- Skeleton of a 53 g toy quadcopter, inside a soft foam airframe; 200,000 a year.
- Datum: floor under the centre; x right, y forward, z up, mm.
- Four upright motors, cans 7 × 16, shaft face at z 24.8, at (0, ±45.7) and (±39, −2). Each lifts 0.23 N. Leads run from the can's foot to the board.
- Flight board 24 × 37 × 0.8, underside at z 20, screws at (−9.2, −15) and (9.2, 8.8). A pressure sensor on it breathes through a foam pad, 5 × 5 × 2, held above it at (−8.4, 6). The sensor lead's plug enters from above at (0, 1.5).
- Four lamps, 3 across, one in each arm: foot 15.2 from the motor's axis at z 20, shining outward and 16° down. Each arm's leads end in a plug, 6.7 × 3.2, that enters under the board's edge at z 18.1.
- Battery pan, 27 × 47, meets it at z 16, screws at (±9.8, ±21).
- Foam is clamped from above through holes 3.35 across at z 35, widening downward by 1° a side: (±24, 31) at z 30.9; (±39, 26) and (±39, −30) at z 28.9; (±67, −2) at z 27.4. A saddle: (0, 17.5) and (0, −16.5) at z 35.
- The foam's seat for the skeleton is at z 24. The widest line of its wings, the chine, lies at z 26.3 and falls outward by 3° from x ±12; grooves under the wings follow it.
- Rotor openings, 44.4 across, stay as open as possible.
- A 1 m drop: 100 g; motor with propeller 2.9 g.

Motors, board, pan and foam all need places true to each other, so I make one PP moulding with 0.8 walls. A roofed tray, 27 × 47, takes the board and pan from below.

Each arm is a channel open downward, 6.4 wide and 4.2 deep, and the leads lie inside it. In the drop 2.8 N acts 25.5 from the tray: 71 N·mm, about 11 MPa, which PP stands.

The holders grip each can between four crush ribs, 6.9 across. A lip above takes the thrust, and two barbs snap 0.45 under the can. Slots at the holder's foot let it spring open for them.

Ten posts, 3.2 across at the top, pass through the foam's holes and carry pilot holes for 1.4 screws. The outer six stand on half rings of 25 inner radius, outside the openings. Only the holders, the arms and 1.4 wide struts stand in the airflow. A stepped parting along the lower edges lets the mould open without side cores.

CAD program (build123d, mm):

```python
"""Frame."""

import functools
import math
from build123d import *

SIDES = (1, -1)
UP = (Align.CENTER, Align.CENTER, Align.MIN)
DRAFT = 1
WALL = 0.8
LEAD_IN = 0.3
END_ROTOR_Y, SIDE_ROTOR_X, SIDE_ROTOR_Y = 45.7, 39, -2
ROTORS = {
    "front": ((0, END_ROTOR_Y), -1, 270, 124),
    "right": ((SIDE_ROTOR_X, SIDE_ROTOR_Y), 1, 180, 18),
    "rear": ((0, -END_ROTOR_Y), -1, 90, 0),
    "left": ((-SIDE_ROTOR_X, SIDE_ROTOR_Y), 1, 0, -6),
}
CHINE_Z, CHINE_X, DROOP = 26.3, 12, 3
LINE_W = 0.9
RING_R = 28
POSTS = [((24, 31), 30.9), ((SIDE_ROTOR_X, SIDE_ROTOR_Y + RING_R), 28.9), ((SIDE_ROTOR_X + RING_R, SIDE_ROTOR_Y), 27.4), ((SIDE_ROTOR_X, SIDE_ROTOR_Y - RING_R), 28.9)]
POST_D = 3.2
SADDLE_SCREWS = [(0, 17.5), (0, -16.5)]
SADDLE_POST_Z = 34.94
ROOF_Z, TRAY_Z = 24, 16
TRAY_W, TRAY_L, TRAY_R = 27, 47, 4
OUTRIGGER_ROOT, OUTRIGGER_W, OUTRIGGER_T = (12.2, 16.5), 4.4, 1.4
RING_IN, RING_OUT, RING_UNDER, RING_T, RING_PAD_D = 25, 27.2, 2.1, 1.3, 4.6  # the ring's underside lies that far below the chine
TIES, TIE_W, TIE_H = [(POSTS[1][0], (20, SIDE_ROTOR_Y + RING_R)), (POSTS[3][0], (12.2, -20.6))], 1.4, 2.4  # from a ring's ends to the outrigger and the tray
STRUT, STRUT_W = [(4, 0), (9.5, 0), (17.7, 19.2)], 1.4  # outward from the rotor's axis, and across
ARM_W, ARM_DEPTH, ARM_LEVEL_U, ARM_END_TOP, ARM_END_BOTTOM = 6.4, 4.2, 17, 17, 11.3
HOLDER_D, HOLDER_Z, HOLDER_TOP, LIP_D = 9, 7.6, 25.7, 5.4
RIB_W, RIB_R, WINDOW_W, WINDOW_R, WINDOW_Z, WINDOW_TOP = 3.9, 5.55, 2, 4.62, 22.6, 24.6
SLOT_W, SLOT_TOP, SPLIT_TOP = 1.8, 17, 15
SEAT_L, SEAT_PRESS, BORE_PLAY, CRUSH_RIB_AT, CRUSH_RIB_ARC = 10, 0.1, 0.08, (20, 155, 200, 335), 5  # four crush ribs grip the can
BARB_W, BARB_R, BARB_MOUTH_R, BARB_BACK_R, BARB_PLAY = 3, 3.05, 3.4, 3.7, 0.1  # the bar at the foot of each side slot snaps under the can with a barb
CORNER_BOSS, LEDGE = (8.2, 19.3), (10.5, 17)  # inner corners of the screw bosses and of the board's ledges
PAN_SCREWS = [(sx * 9.8, sy * 21) for sx in SIDES for sy in SIDES]
ROOF_HOLE, PLUG_NOTCH = (10, 27), 7.4
SCREW_D = 1.4
PILOT_D = 1.1
BOSS_D = 3.2
PILOT_DEPTH = 5
MOTOR_D = 7
MOTOR_L = 16
MOTOR_Z = 24.8
BARB_Z = MOTOR_Z - MOTOR_L - BARB_PLAY
BOARD_T = 0.8
BOARD_Z = 20
BOARD_SCREWS = [(-9.2, -15), (9.2, 8.8)]
BARO_AT, BARO_PAD, BARO_PAD_R = (-8.4, 6), (5, 5, 2), 0.8  # bare open-cell foam, with no glue on it, through which the sensor breathes
FENCE_T, FENCE_H, FENCE_PRESS = 0.8, 1, 0.1  # a fence under the tray's roof holds that pad
LED_D = 3
LED_L = 5.3
LAMP_U = 15.2
LAMP_Z = 20
LAMP_DIP = 16
CLIP_U, CLIP_SIZE, CLIP_WRAP, CLIP_NOTCH, CLIP_PRESS = 12.6, (2, 5.2), 0.75, 1.6, 0.09  # the jaws reach that far past the lamp's axis


def drafted(plan, z0, z1, angle=DRAFT):
    """A prism that has this plan at z0 and narrows toward z1 by that angle, or widens if the angle is negative."""
    neutral, prisms = Plane((0, 0, z0), z_dir=(0, 0, z1 - z0)), []
    for face in plan.faces():
        prism = Solid.extrude(Pos(0, 0, z0) * face, (0, 0, z1 - z0))
        prisms.append(prism.draft([f for f in prism.faces() if abs(f.normal_at().Z) < 0.5], neutral, angle))
    return prisms


def rounded_plan(size, radius, places=((0, 0),)):
    with BuildSketch() as plan:
        with Locations(*places):
            RectangleRounded(*size, radius)
    return plan.sketch


def block(size, radius, places, z0, z1, angle=DRAFT):
    return drafted(rounded_plan(size, radius, places), z0, z1, angle)


def post(diameter, places, z0, z1, angle=DRAFT / 2):
    """Round posts that have this diameter at z0 and narrow toward z1."""
    plane, height = Plane((0, 0, z0), z_dir=(0, 0, z1 - z0)), abs(z1 - z0)
    return [Pos(*p) * Solid.make_cone(diameter / 2, diameter / 2 - height * math.tan(math.radians(angle)), height, plane) for p in places]


def strip(points, width=LINE_W):
    """The corners of a band of that width along a polyline, anticlockwise."""
    points = [Vector(*p) for p in points]
    ways = [(b - a).normalized() for a, b in zip(points, points[1:])]
    left, right = [], []
    for p, a, b in zip(points, ways[:1] + ways, ways + ways[-1:]):
        across = Vector(-a.Y - b.Y, a.X + b.X) * (width / 2 / (1 + a.dot(b)))
        left.append(p + across)
        right.append(p - across)
    return [(p.X, p.Y) for p in right + left[::-1]]


def both_sides(points):
    return [(side * x, y) for side in SIDES for x, y in points]


def chine(x):
    return CHINE_Z - max(abs(x) - CHINE_X, 0) * math.tan(math.radians(DROOP))


def outrigger_plan(side, width):
    root, end = (Vector(side * x, y) for x, y in (OUTRIGGER_ROOT, POSTS[0][0]))
    with BuildSketch() as plan:
        SlotCenterPoint((root + end) / 2, end, width)
    return plan.sketch


def tie_plan(side, width):
    with BuildSketch() as plan:
        for tie in TIES:
            start, end = (Vector(side * x, y) for x, y in tie)
            SlotCenterPoint((start + end) / 2, end, width)
    return plan.sketch


def ring_plan(side, grow=0.0):
    """The half ring under a wing, with a pad for each post and the forked strut from the motor holder."""
    with BuildSketch() as plan:
        Circle(RING_OUT + grow)
        Circle(RING_IN - grow, mode=Mode.SUBTRACT)
        split(bisect_by=Plane.YZ, keep=Keep.TOP)
        with PolarLocations(RING_R, 3, -90, 180, endpoint=True):
            Circle(RING_PAD_D / 2 + grow)
        Polygon(*strip(STRUT[:2], STRUT_W + 2 * grow), align=None)
        Polygon(*strip([STRUT[2], STRUT[1], (STRUT[2][0], -STRUT[2][1])], STRUT_W + 2 * grow), align=None)
    return Pos(side * SIDE_ROTOR_X, SIDE_ROTOR_Y) * Rot(0, 0, 90 - 90 * side) * plan.sketch


def wing_layer(side, low, high):
    """All between two heights above a wing's chine."""
    return Pos(0, 0, chine(SIDE_ROTOR_X)) * Pos(side * SIDE_ROTOR_X, 0) * Rot(0, side * DROOP, 0) * Solid.make_box(90, 90, high - low, Plane((-45, -45, low)))


def ring(side, low, high, grow=0.0):
    return Solid.extrude(ring_plan(side, grow).face(), (0, 0, CHINE_Z + 1)) & wing_layer(side, low, high)


def pilot(mouth, way, depth=PILOT_DEPTH):
    """A pilot hole for a tapping screw, with its lead-in; way is 1 if it runs upward from its mouth."""
    taper = depth / 2 * math.tan(math.radians(0.75 * DRAFT))
    with BuildPart() as hole:
        with BuildSketch(Plane.XZ):
            Polygon(*[(r, way * z) for r, z in ((0, 0), (SCREW_D / 2 + 0.05, 0), (PILOT_D / 2 + taper, LEAD_IN), (PILOT_D / 2 - taper, depth), (0, depth))][::way], align=None)
        revolve(axis=Axis.Z)
    return Pos(*mouth) * hole.part


def arm_place(name):
    """On a rotor's axis at floor level, with x along the arm toward the centre."""
    (x, y), _, heading, _ = ROTORS[name]
    return Pos(x, y) * Rot(0, 0, heading)


def arm_reach(name, width, length):
    """From a rotor's axis to a centred rectangle."""
    return SIDE_ROTOR_X - width / 2 if name in ("left", "right") else END_ROTOR_Y - length / 2


def arch(level_u, level_z, end_z, reach, width, angle):
    """All that lies under an arm's line: an arc up from the holder, then level."""
    start = MOTOR_D / 2 + 0.4
    with BuildPart() as under:
        with BuildSketch(Plane.XZ):
            with BuildLine():
                Polyline((start, end_z), (start, 0), (reach, 0), (reach, level_z), (level_u, level_z))
                TangentArc((level_u, level_z), (start, end_z), tangent=(-1, 0))
            make_face()
        extrude(amount=ARM_W, both=True)
        add(block((4 * reach, width), 1, [(0, 0)], ROOF_Z - ARM_DEPTH, ROOF_Z + 1, angle)[0]
            + block((4 * reach, width), 1, [(0, 0)], ROOF_Z - ARM_DEPTH, 0, -angle)[0], mode=Mode.INTERSECT)
    return under.part


@functools.cache
def arm_outside(name):
    return arch(ARM_LEVEL_U, ROOF_Z, ARM_END_TOP, arm_reach(name, TRAY_W, TRAY_L) + WALL / 2, ARM_W, DRAFT)


@functools.cache
def arm_channel(name):
    return arch(ARM_LEVEL_U, ROOF_Z - WALL, ARM_END_TOP - 1.8 * WALL, arm_reach(name, TRAY_W, TRAY_L) + 1.5 * WALL, ARM_W - 2 * WALL, DRAFT)


LAMP_PLACE = Pos(LAMP_U, 0, LAMP_Z) * Rot(0, -90 - LAMP_DIP, 0)
DIAGONALS = [Rot(0, 0, 45 + 90 * k) for k in range(4)]


@functools.cache
def holder_outside():
    with BuildPart() as holder:
        add(post(HOLDER_D, [(0, 0)], HOLDER_TOP, HOLDER_Z, -DRAFT / 2))
        chamfer(holder.edges().sort_by(Axis.Z)[-1], LEAD_IN)
        with Locations(*DIAGONALS):
            add(block((RIB_R, RIB_W), 0.6, [(RIB_R / 2, 0)], WINDOW_Z, HOLDER_Z, -DRAFT / 2))
    return holder.part


@functools.cache
def barb_way():
    """The steel that comes down through the lip and forms the barbs' upper faces."""
    return block((BARB_W, 2 * HOLDER_D), 0.2, [(0, 0)], BARB_Z, HOLDER_TOP, -DRAFT / 2)[0] & post(2 * BARB_BACK_R, [(0, 0)], BARB_Z, HOLDER_TOP, -0.52 * DRAFT)[0]


@functools.cache
def holder_inside():
    """The motor's seat with its lead-in and barbs, the grooves that open as windows, and the slots that let its two halves spring."""
    with BuildPart() as barbs:
        with BuildSketch(Plane.XZ):
            Polygon((BARB_MOUTH_R, HOLDER_Z), (HOLDER_D / 2, HOLDER_Z), (HOLDER_D / 2, BARB_Z), (BARB_R, BARB_Z), (BARB_R, BARB_Z - LEAD_IN), align=None)
        revolve(axis=Axis.Z)
        Box(BARB_W, 2 * HOLDER_D, HOLDER_TOP, align=UP, mode=Mode.INTERSECT)
    with BuildPart() as side_slots:
        add(block((SLOT_W, HOLDER_D + 1), 0.2, [(0, 0)], SLOT_TOP, HOLDER_Z, -DRAFT / 2))
        Cylinder(BARB_BACK_R, BARB_Z, align=UP, mode=Mode.SUBTRACT)
    with BuildPart() as room:
        with BuildSketch(Plane.XZ):
            bore = (MOTOR_D + BORE_PLAY) / 2
            mouth = bore + (MOTOR_Z - HOLDER_Z) * math.tan(math.radians(0.55 * DRAFT))
            Polygon((0, HOLDER_Z), (mouth + 0.1, HOLDER_Z), (mouth, HOLDER_Z + LEAD_IN), (bore, MOTOR_Z), (LIP_D / 2, MOTOR_Z),
                    (LIP_D / 2 - 0.1, HOLDER_TOP), (0, HOLDER_TOP), align=None)
        revolve(axis=Axis.Z)
        for angle in CRUSH_RIB_AT:
            with BuildSketch(Plane.XZ.rotated((0, 0, angle))):
                crest, foot = (MOTOR_D - SEAT_PRESS) / 2, MOTOR_Z - SEAT_L
                Polygon((crest, foot), (mouth + 0.2, foot - 1.5), (mouth + 0.2, MOTOR_Z), (crest, MOTOR_Z), align=None)
            revolve(axis=Axis.Z, revolution_arc=CRUSH_RIB_ARC, mode=Mode.SUBTRACT)
        add(barbs.part, mode=Mode.SUBTRACT)
        add(barb_way())
        with Locations(*DIAGONALS[:2]):
            add(block((2 * WINDOW_R, WINDOW_W), 0.2, [(0, 0)], WINDOW_TOP, HOLDER_Z, -DRAFT / 2))
        add(side_slots.part)
        add(block((HOLDER_D + 1, SLOT_W), 0.2, [(0, 0)], SPLIT_TOP, HOLDER_Z, -DRAFT / 2))
    return room.part


@functools.cache
def arm(name):
    """An arched channel with the motor holder, and the lamp's clip, through whose notch the motor's leads pass."""
    with BuildPart() as clip:
        add(block(CLIP_SIZE, 0.3, [(CLIP_U, 0)], ROOF_Z, TRAY_Z))
        add(arm_outside(name), mode=Mode.INTERSECT)
        with Locations(LAMP_PLACE):
            Cylinder((LED_D - CLIP_PRESS) / 2, 2 * LED_L, mode=Mode.SUBTRACT)
        split(bisect_by=Plane(LAMP_PLACE * Pos(-CLIP_WRAP, 0) * Rot(0, 90, 0)), keep=Keep.TOP)
        add(block((2 * LED_L, CLIP_NOTCH), 0.2, [(CLIP_U, 0)], LAMP_Z - 1, ROOF_Z), mode=Mode.SUBTRACT)
    reach = arm_reach(name, TRAY_W, TRAY_L)
    with BuildPart() as channel:
        add(arm_outside(name))
        add(arch(ARM_LEVEL_U - 1, ROOF_Z - ARM_DEPTH, ARM_END_BOTTOM, reach + WALL, 2 * ARM_W, DRAFT), mode=Mode.SUBTRACT)
        add(arm_channel(name), mode=Mode.SUBTRACT)
        add(clip.part)
        add(holder_outside())
        add(holder_inside(), mode=Mode.SUBTRACT)
    return channel.part


def tray_outside():
    return block((TRAY_W, TRAY_L), TRAY_R, [(0, 0)], TRAY_Z, ROOF_Z)[0]


def plug_notch(name):
    """Under an arm, where its plug passes the tray's wall."""
    return block((3 * WALL, PLUG_NOTCH), 0.2, [(arm_reach(name, TRAY_W, TRAY_L) + WALL / 2, 0)], ROOF_Z - ARM_DEPTH, TRAY_Z, -DRAFT)[0]


def corners(inner, outer=(TRAY_W / 2, TRAY_L / 2)):
    """Size and places of four blocks that fill the tray's corners."""
    return (outer[0] - inner[0] + 2, outer[1] - inner[1] + 2), [(sx * ((inner[0] + outer[0]) / 2 + 1), sy * ((inner[1] + outer[1]) / 2 + 1)) for sx in SIDES for sy in SIDES]


@functools.cache
def make_frame():
    with BuildPart() as room:
        add(block((TRAY_W - 2 * WALL, TRAY_L - 2 * WALL), TRAY_R - WALL, [(0, 0)], TRAY_Z, ROOF_Z - WALL))
        for inner, z in ((CORNER_BOSS, TRAY_Z), (LEDGE, BOARD_Z + BOARD_T)):
            size, places = corners(inner)
            add(block(size, 1.2, places, z, ROOF_Z, -DRAFT), mode=Mode.SUBTRACT)
        add(post(BOSS_D, BOARD_SCREWS, BOARD_Z + BOARD_T, ROOF_Z, -DRAFT), mode=Mode.SUBTRACT)
        with BuildSketch(Plane.XY.offset(ROOF_Z - WALL)), Locations(BARO_AT):
            inside = [size - FENCE_PRESS for size in BARO_PAD[:2]]
            RectangleRounded(*[size + 2 * FENCE_T for size in inside], BARO_PAD_R + FENCE_T)
            RectangleRounded(*inside, BARO_PAD_R, mode=Mode.SUBTRACT)
        extrude(amount=-FENCE_H, mode=Mode.SUBTRACT)
    with BuildPart() as frame:
        # Tray, outriggers, ties and arms
        add(tray_outside())
        for side in SIDES:
            extrude(Pos(0, 0, ROOF_Z) * outrigger_plan(side, OUTRIGGER_W), amount=OUTRIGGER_T, dir=(0, 0, -1))
            extrude(Pos(0, 0, ROOF_Z) * tie_plan(side, TIE_W), amount=TIE_H, dir=(0, 0, -1))
        add(room.part, mode=Mode.SUBTRACT)
        add([arm_place(name) * arm_channel(name) for name in ROTORS], mode=Mode.SUBTRACT)
        add([arm_place(name) * plug_notch(name) for name in ROTORS], mode=Mode.SUBTRACT)
        add([arm_place(name) * arm(name) for name in ROTORS])
        # Half rings under the wings
        add([ring(side, -RING_UNDER, RING_T - RING_UNDER) for side in SIDES])
        # Posts for the retainers and the saddle
        tops = [(p, z) for place, z in POSTS for p in both_sides([place])] + [(p, SADDLE_POST_Z) for p in SADDLE_SCREWS]
        pillars = [post(POST_D, [(x, y)], z, ROOF_Z if abs(x) < SIDE_ROTOR_X else chine(x) - RING_UNDER + RING_T / 2, -DRAFT)[0] for (x, y), z in tops]
        add([pillar.chamfer(LEAD_IN, None, pillar.edges().sort_by(Axis.Z)[-1:]) for pillar in pillars])
        add([pilot((x, y, z), -1) for (x, y), z in tops], mode=Mode.SUBTRACT)
        # Pilot holes for the pan and the board, way for the sensor plug
        add([pilot((x, y, TRAY_Z), 1) for x, y in PAN_SCREWS] + [pilot((x, y, BOARD_Z + BOARD_T), 1) for x, y in BOARD_SCREWS], mode=Mode.SUBTRACT)
        add(block(ROOF_HOLE, 2, [(0, 0)], ROOF_Z - WALL, ROOF_Z), mode=Mode.SUBTRACT)
    return frame.part


result = make_frame()
```
